On each side of a cleaning robot a small upright gearbox turns a sweeping brush. This piece closes it on top and carries the motor. Datum: the brush shaft's axis, on the case's rim; u toward the motor, z up.
- The rim's outline is a band round a circle of R20.2 at u 0 and one of R14.5 at u 35.5.
- The shaft's nylon journal is 4.6 mm across and ends at z 1.5; its shoulder is at z -2.9.
- A 2 mm steel gear pin at u 20 ends at z 1.9.
- Motor on top at u 35.5: spigot 6.4 across and 1.5 high, M3 holes 8.5 to each side.
- Case and robot are held together at u -24 and u 55, by 2.9 mm screws.
- 170 rpm, 0.08 N m at most; dust and hair.
- 120,000 a year, one shape for both sides.

The shaft needs an upper bearing, and at this load it can be the cover itself. At 0.08 N m the 17 mm gear radius pushes with 4.7 N. On 4.6 x 3.8 mm of journal that is 0.27 N/mm², at only 40 mm/s. Acetal runs against nylon without a separate bush, so the cover is moulded in it.

It is a flat plate, 2 mm thick, with the rim's outline and two ears at the screws. Every feature is symmetrical about the line from shaft to motor, so it fits both sides.

A 2 mm plate alone would be a short bearing, so a boss 8.4 mm across goes down to z -2.6, 0.3 mm above the shaft's shoulder. Its bore is 4.8 mm, with a lead-in that finds the journal when the cover goes on. The gear pin's hole is 0.02 mm tight. A 6.6 mm hole centres the motor on its spigot, so the gears keep their distance.

The model, in build123d:

```python
"""Brush cover."""

from math import acos, atan2, copysign, cos, degrees, hypot, radians, sin, tan
from build123d import *

SIDES = (-1, 1)
THIN = 2.0
RIB_DRAFT = 0.6
CLEAR = 3.2
PIN_PRESS = 0.02
PLAY = 0.2
LEAD_IN = 0.3
WHEEL_GEARS = ((0.5, 12, 50), (0.5, 12, 52), (0.7, 12, 45))
GEAR_PIN = 2
MOTOR_SCREW = 8.5
BRUSH_GEARS = (WHEEL_GEARS[0], (0.5, 12, 68))
BRUSH_EARS = ((-24, 0), (55, 0))


def polar(r, angle, x=0, y=0):
    return x + r * cos(radians(angle)), y + r * sin(radians(angle))


def centres(gears):
    module, pinion, wheel = gears
    return module * (pinion + wheel) / 2


BRUSH_FIRST_U = centres(BRUSH_GEARS[1])
BRUSH_MOTOR_U = BRUSH_FIRST_U + centres(BRUSH_GEARS[0])


def hull(*circles):
    """The outline that a band takes round circles (x, y, r), given anticlockwise."""
    pairs = list(zip(circles, circles[1:] + circles[:1]))
    ways = [degrees(atan2(b[1] - a[1], b[0] - a[0]) - acos((a[2] - b[2]) / hypot(b[0] - a[0], b[1] - a[1]))) for a, b in pairs]
    with BuildSketch() as s:
        with BuildLine():
            for k, (a, b) in enumerate(pairs):
                wrap = (ways[k] - ways[k - 1]) % 360
                ThreePointArc(*[polar(a[2], ways[k] - wrap * part, *a[:2]) for part in (1, 0.5, 0)])
                Line(polar(a[2], ways[k], *a[:2]), polar(b[2], ways[k], *b[:2]))
        make_face()
    return s.sketch


def post(d, z0, z1, at=((0, 0),), draft=None, on=Plane.XY, mode=Mode.ADD):
    """Round bosses, d across at z0."""
    height = abs(z1 - z0)
    less = height * tan(radians(RIB_DRAFT * (height > 3) if draft is None else draft))
    feet = [Plane(on.from_local_coords((x, y, z0)), on.x_dir, on.z_dir * (1 if z1 > z0 else -1)) for x, y in at]
    add([Solid.make_cone(d / 2, d / 2 - less, height, foot) if less else Solid.make_cylinder(d / 2, height, foot) for foot in feet], mode=mode)


def hole(d, z0, z1, at=((0, 0),), draft=0, on=Plane.XY):
    post(d, z0, z1, at, draft, on, Mode.SUBTRACT)


def seat(d, z0, z1, at=((0, 0),), draft=0):
    """Holes with a lead-in at their mouth, z0."""
    hole(d, z0, z1, at, draft)
    hole(d + 2 * LEAD_IN, z0, z0 + copysign(LEAD_IN + 0.1, z1 - z0), at, 45)


def brush_plan(less=0.0):
    return hull((0, 0, 20.2 - less), (BRUSH_MOTOR_U, 0, 14.5 - less))


def brush_ear(u, v):
    return hull((u, v, 3.4), (u * 0.7, v, 4))


with BuildPart() as p:
    with BuildSketch():
        add(brush_plan())
        for u, v in BRUSH_EARS:
            add(brush_ear(u, v))
    extrude(amount=THIN)
    post(8.4, 0, -2.6)
    seat(4.6 + PLAY, -2.6, THIN)
    seat(GEAR_PIN - PIN_PRESS, 0, THIN, [(BRUSH_FIRST_U, 0)])
    hole(6.6, 0, THIN, [(BRUSH_MOTOR_U, 0)])
    hole(CLEAR, 0, THIN, [*BRUSH_EARS, *[(BRUSH_MOTOR_U, s * MOTOR_SCREW) for s in SIDES]])

result = p.part
```
